The power and signal cables of a robot arm's drives arrive at this removable plate, which closes a 184 x 116 mm window in the arm's cast base against cutting dust and is made 20 times a year. From the window's middle, x sideways and y up, the base has M5 threads on 202 x 132. The plate carries a power socket at x = -70 (cutout 35 x 86, M4 screws on 32 x 103), a signal socket at x = 70 (35 x 65, M4 on 32 x 83), a battery box in the middle outside (M4 x 10 screws through 5.2 mm lugs at y = ±62, lead through a 10 mm bush at y = -50) and a circuit board in the middle inside, on four clinched standoffs on 74 x 70 that also earth its cable screens.

The plate is flat, with windows and holes only, so it is laser-cut from steel sheet and then drilled and tapped in a jig. Zinc plating leaves it conducting, which the board's earth path through the standoffs needs.

It measures 220 x 150 mm. That laps the window by 18 mm at the sides and 17 above and below.

The thickness is 5 mm because of the battery box. Its screws sit at y = ±62, outside the window's half height of 58, with solid casting behind them. Through 5.2 mm lugs an M4 x 10 reaches 4.8 mm into the plate. That leaves 0.2 mm to the casting, and such a screw may be 0.29 mm too long, so each head needs a 0.8 mm washer under it. The screw then reaches 4 mm into the plate and stops 1 mm short of the casting. The same 5 mm holds seven turns of M4 thread for the sockets' screws, so no loose nuts are needed behind the plate.

The part in CadQuery (millimetres):

```python
"""Connector plate. z = 0 lies on the base and z points outward; y points down here, against the brief's y."""

import cadquery as cq

CLEAR = {3: 3.4, 4: 4.5, 5: 5.5, 6: 6.6, 8: 9, 10: 11, 12: 13.5, 16: 17.5}
CONNECTOR_PLATE = (220, 150, 5)
CONNECTOR_SCREW_SPAN = (202, 132)
POWER_SOCKET = (-70, (35, 86), (32, 103))
SIGNAL_SOCKET = (70, (35, 65), (32, 83))
BATTERY_SCREW_SPAN = 124
BATTERY_LEAD_Z = -50
BATTERY_HOLE_D = 10
ENCODER_BOARD = (84, 80)
BOARD_EDGE = 5

plate = (
    cq.Workplane("XY")
    .box(*CONNECTOR_PLATE, centered=(True, True, False))
    .edges("|Z")
    .fillet(6)
)

for x, window, screw_span in (POWER_SOCKET, SIGNAL_SOCKET):
    pocket = (
        cq.Workplane("XY", origin=(x, 0, 0))
        .box(*window, CONNECTOR_PLATE[2], centered=(True, True, False))
        .edges("|Z")
        .fillet(3)
    )
    plate = (
        plate.cut(pocket)
        .faces(">Z")
        .workplane(origin=(x, 0, 0))
        .rarray(*screw_span, 2, 2)
        .hole(4)
    )

result = (
    plate.faces(">Z")
    .workplane(origin=(0, 0, 0))
    .pushPoints([(0, -BATTERY_LEAD_Z)])
    .hole(BATTERY_HOLE_D)
    .faces(">Z")
    .workplane(origin=(0, 0, 0))
    .rarray(*CONNECTOR_SCREW_SPAN, 2, 2)
    .hole(CLEAR[5])
    .faces(">Z")
    .workplane(origin=(0, 0, 0))
    .pushPoints([(0, -BATTERY_SCREW_SPAN / 2), (0, BATTERY_SCREW_SPAN / 2)])
    .hole(4)
    .faces(">Z")
    .workplane(origin=(0, 0, 0))
    .rarray(ENCODER_BOARD[0] - 2 * BOARD_EDGE, ENCODER_BOARD[1] - 2 * BOARD_EDGE, 2, 2)
    .hole(4.2)
)
```
